This cover closes the front of a vehicle whose shell is 750 mm long. Heights are from the floor, x from the vehicle's centre.

**Shell:** the cover fills its arch, flush outside. The edge starts at x 168, height 25, leans forward 15° and turns over a 135 mm radius to height 238. There, the plan is an arc of 381 mm radius with a flat nose at x 375. Sides are 254 mm out at height 25, leaning in 2.5°.

**Behind it:**
- M4 threads for 4 mm skin: y ±33, height 58 in the nose; x 275, height 45 at both sides; y ±26, height 211 on a face at x 353.
- Stop button on that face: 30 mm head, out to x 368, to be shielded from bumps.
- Scanner: sees through heights 97 to 127, and well to both sides.
- Socket at height 163, with a mouth of 12 × 9 mm.
- Two lamps, 90 to 209 mm off centre, just under the arch.

Keep 15 mm off the floor. Hall use, 300 a year.

A skin this large, at 300 a year, suits thermoforming: one hollow tool and an ABS sheet, with the openings routed afterwards. An injection tool would cost far more.

The skin's 4 mm is its wall after forming. Round the hem it runs some 790 mm, drawn from a mouth 510 mm wide, so a 4 mm sheet would end at 2.6 mm or less. As it also stretches in height, the sheet must start at about 8 mm, and the first pieces must be measured at the six screws.

The nose has 1.5° of draft. To leave the tool lengthwise, the sides close in by 1.5° toward it. The shell's sides run straight, so the seam isn't flush: the cover stands 0.8 mm proud at its foot and up to 1.9 mm inside the shell near the corners. So the shell's designer is asked to close its sides in by the same 1.5° ahead of x 200, with the cover's 30 mm corners, before the shell's tool is made. This cover is drawn to suit; the 0.8 mm at its foot stays, and is no more than formed skins vary. The stop button's pocket and the scanner's channels are formed in the same skin, so no boxes are glued in. The pocket is 72 mm wide and its back lies on the bracket at x 353. The button's head ends nearly 8 mm behind the nose, where a wall won't press it.

The channels lean out by 33° at their outer ends to open the scanner's side view. An opening of 394 × 30 mm is routed through their backs and the nose between them, and clears the scanner's heights of 97 to 127. The router leaves a 1 mm lip above and below it, so the channels are formed from height 96 to 128. Channels from 97 to 127 would leave an opening of only 28 mm, which hides 1 mm of the scanner's view above and below.

The upper edge stays 1 mm inside the shell's arch, and the skirt ends 18 mm above the floor. The six screw holes are 5.5 mm for M4, so the plastic can be aligned and can expand.

The part in CadQuery (millimetres):

```python
"""End cover."""

from math import cos, radians, sin, tan
import cadquery as cq

SIDES = (1, -1)  # left and right, or front and rear
NOSE, END_R, HALF_W = 375, 381, 254  # nose and end arc at the seam, half width at the hem
HEM_Z, SEAM_Z, SKIRT_Z, WALL, SEAM_GAP = 25, 238, 18, 4, 1
SIDE_DRAFT, COVER_DRAFT = 2.5, 1.5
DOME_Z = 329
ARCH_X, ARCH_LEAN, ARCH_R = 168, 15, 135
COVER_CORNER_R = 30
COVER_TOE, TOE_X = 1.5, 200  # a cover's sides close in toward its nose, about this x, so that it leaves its tool lengthwise
FORM_DRAFT, FORM_RIM_R, FORM_FOOT_R = 2, 6, 3  # of the recesses that are formed in a cover
ROUTED_R = 3.5  # corners of routed openings
HEM_SCREW_Z = 45
SLOT_Z, SLOT_Y, SLOT_LIP = (97, 127), 197, 1  # the routed opening clears the scanner's view; the channels are higher by a lip above and below
CHANNEL_BACK, CHANNEL_RAKE = [(340, 80), (316, 201)], 33  # the slot's channel on each side of the scanner: ends of its back, lean of its outer end
POCKET_W, POCKET_Z, STOP_X, STOP_Z = 72, 185, 353, 211
POCKET_HOLE, POCKET_SCREWS = 32, [(s * 26, STOP_Z) for s in SIDES]  # the pocket's back is screwed to the stop bracket
PORT_W, PORT_H, PORT_Z = 24, 20, 163
NOSE_SCREW_Y, NOSE_SCREW_Z, CORNER_SCREW_X = 33, 58, 275
SKIN_HOLE = 5.5  # wide for M4, so that the plastic can be set and can grow
LAMP_Y, LAMP_EDGE = (90, 209), (204, 192, 218)  # inner and outer end; lower edge at the inner end, the middle, the outer end
UP = (0, 0, 1)
LEFT = (0, 1, 0)


def polar(radius, angle):
    return radius * cos(radians(angle)), radius * sin(radians(angle))


def half_space(plane, offset):
    """All that lies beyond a plane, on the side its normal points to."""
    return cq.Workplane(plane).workplane(offset=offset).rect(2000, 2000).extrude(1000)


def outline(*corners):
    """A polygon whose corners are (x, y) or (x, y, radius), counterclockwise."""
    points = [c[:2] for c in corners]
    shape = cq.Sketch().polygon(points + points[:1])
    for corner in corners:
        if len(corner) == 3:
            nearest = cq.selectors.NearestToPointSelector((corner[0], corner[1], 0))
            shape = shape.vertices(nearest).fillet(corner[2]).reset()
    return shape


def side_y(z):
    """Half the skin's width at a height."""
    return HALF_W - (z - HEM_Z) * tan(radians(SIDE_DRAFT))


def nose_x(z, inset=0):
    """An end cover's flat nose at a height."""
    return NOSE - inset + (SEAM_Z - z) * tan(radians(COVER_DRAFT))


def side_plane(side, x, z):
    """The skin's leaning side at a place, facing out."""
    return cq.Plane((x, side * side_y(z), z), (-side, 0, 0), (0, side * cos(radians(SIDE_DRAFT)), sin(radians(SIDE_DRAFT))))


def toed(side):
    """Turns what lies on the shell's side onto the front cover's."""
    y = side * side_y(HEM_SCREW_Z)
    return cq.Location((TOE_X, y, 0)) * cq.Location((0, 0, 0), UP, -side * COVER_TOE) * cq.Location((-TOE_X, -y, 0))


def cheek_plane(side, x, z):
    """The front cover's side at a place, facing out."""
    return cq.Plane(toed(side) * cq.Location(side_plane(side, x, z)))


def nose_plane():
    """The front nose at its screws, facing out; its x is the robot's y."""
    return cq.Plane((nose_x(NOSE_SCREW_Z), 0, NOSE_SCREW_Z), LEFT, (cos(radians(COVER_DRAFT)), 0, sin(radians(COVER_DRAFT))))


def hull(inset, z0, z1):
    """The front half of the body's plan drawn up with draft: flat sides, an arc at the end, a flat nose, round corners."""
    r0, r1 = (END_R - NOSE + nose_x(z, inset) for z in (z0, z1))
    body = (
        cq.Workplane("YZ")
        .polyline([(0, z0), (r0, z0), (r1, z1), (0, z1)])
        .close()
        .revolve(360, (0, 0, 0), (0, 1, 0))
    )
    for side in SIDES:
        body = body.cut(half_space(cheek_plane(side, 0, HEM_Z), -inset))
    body = body.edges().filter(lambda e: e.BoundingBox().zlen > 1).fillet(COVER_CORNER_R - inset)
    front = (
        cq.Workplane("XZ")
        .polyline([(0, z0), (nose_x(z0, inset), z0), (nose_x(z1, inset), z1), (0, z1)])
        .close()
        .extrude(NOSE, both=True)
    )
    return body.intersect(front)


def arch(gap=0):
    """Side view of the opening that the front end cover fills."""
    top, lean = SEAM_Z - gap, tan(radians(ARCH_LEAN))
    foot = ARCH_X + gap - HEM_Z * lean
    return outline((foot, 0), (NOSE + 40, 0), (NOSE + 40, top), (foot + top * lean, top, ARCH_R - gap))


def lamp_outline():
    """The left lamp's notch seen from ahead, (y, z)."""
    (inner, outer), (first, middle, last) = LAMP_Y, LAMP_EDGE
    top = SEAM_Z + 10
    return outline((inner, top), (inner, first, 14), ((inner + outer) / 2, middle, 110), (outer, last, 10), (outer, top))


def recess(inset, back, ends, heights):
    """The room of a recess in the front cover, made larger by inset: an upright back between two places, the lean of its two ends, and its floor and roof at the back."""
    first, last = (cq.Vector(x, y, 0) for x, y in back)
    lean, deepest = radians(FORM_DRAFT), min(first.x, last.x)
    walls = [
        (first, (last - first).cross(cq.Vector(*UP))),
        (first, cq.Vector(*polar(1, 90 - ends[0]), 0)),
        (last, cq.Vector(*polar(1, ends[1] - 90), 0)),
        *[(cq.Vector(deepest, 0, z), cq.Vector(sin(lean), 0, up * cos(lean))) for z, up in zip(heights, SIDES)],
    ]
    room = cq.Workplane("XY", origin=(ARCH_X, 0, 0)).box(
        NOSE + 30 - ARCH_X, 2 * NOSE, 2 * DOME_Z, centered=(False, True, False)
    )
    for place, normal in walls:
        room = room.intersect(half_space(cq.Plane(place, None, normal), -inset))
    return room.edges("not >X").fillet(FORM_FOOT_R + inset)


def cover_body(inset, z0, z1):
    """An end cover as one solid with its faces moved in by inset: the stop button's pocket and the slot's two channels are formed in it."""
    pocket = recess(inset, [(STOP_X + WALL, -s * POCKET_W / 2) for s in SIDES], (FORM_DRAFT, FORM_DRAFT), (POCKET_Z, SEAM_Z + 10))
    channel = recess(inset, CHANNEL_BACK, (FORM_DRAFT, CHANNEL_RAKE), (SLOT_Z[0] - SLOT_LIP, SLOT_Z[1] + SLOT_LIP))
    body = hull(inset, z0, z1).cut(pocket).cut(channel).cut(channel.mirror("XZ"))
    # each recess opens through one face, so its rim is an inner wire of that face
    rims = [edge for face in body.faces().vals() for wire in face.innerWires() for edge in wire.Edges()]
    return body.newObject(rims).fillet(FORM_RIM_R - inset)


def cover_openings():
    """What is routed out of an end cover, from ahead."""
    ahead, depth = cq.Workplane("YZ", origin=(NOSE - 80, 0, 0)), 100
    slot = (
        ahead.center(0, sum(SLOT_Z) / 2)
        .rect(2 * SLOT_Y, SLOT_Z[1] - SLOT_Z[0])
        .extrude(depth)
        .edges("|X")
        .fillet(ROUTED_R)
    )
    port = ahead.center(0, PORT_Z).rect(PORT_W, PORT_H).extrude(depth).edges("|X").fillet(ROUTED_R)
    stop = ahead.center(0, STOP_Z).circle(POCKET_HOLE / 2).extrude(depth)
    lamp = ahead.placeSketch(lamp_outline()).extrude(depth)
    return [slot, port, stop, lamp, lamp.mirror("XZ")]


POCKET_PLANE = cq.Plane((STOP_X + WALL, 0, 0), LEFT, (1, 0, 0))
CORNER_PLANES = [cheek_plane(s, CORNER_SCREW_X, HEM_SCREW_Z) for s in SIDES]
COVER_SCREWS = [
    (nose_plane(), [(s * NOSE_SCREW_Y, 0) for s in SIDES]),
    (POCKET_PLANE, POCKET_SCREWS),
    *[(plane, [(0, 0)]) for plane in CORNER_PLANES],
]


def make_end_cover():
    """One formed skin, on six screws: two in the nose, two in the pocket and one at each corner."""
    outer, inner = cover_body(0, SKIRT_Z, DOME_Z), cover_body(WALL, SKIRT_Z - 5, DOME_Z + 5)
    side_view = cq.Workplane("XZ").placeSketch(arch(SEAM_GAP)).extrude(NOSE, both=True)
    cover = outer.cut(inner).intersect(side_view)
    for opening in cover_openings():
        cover = cover.cut(opening)
    for plane, places in COVER_SCREWS:
        holes = cq.Workplane(plane).workplane(offset=1).pushPoints(places).circle(SKIN_HOLE / 2).extrude(-(WALL + 2))
        cover = cover.cut(holes)
    return cover


result = make_end_cover()
```
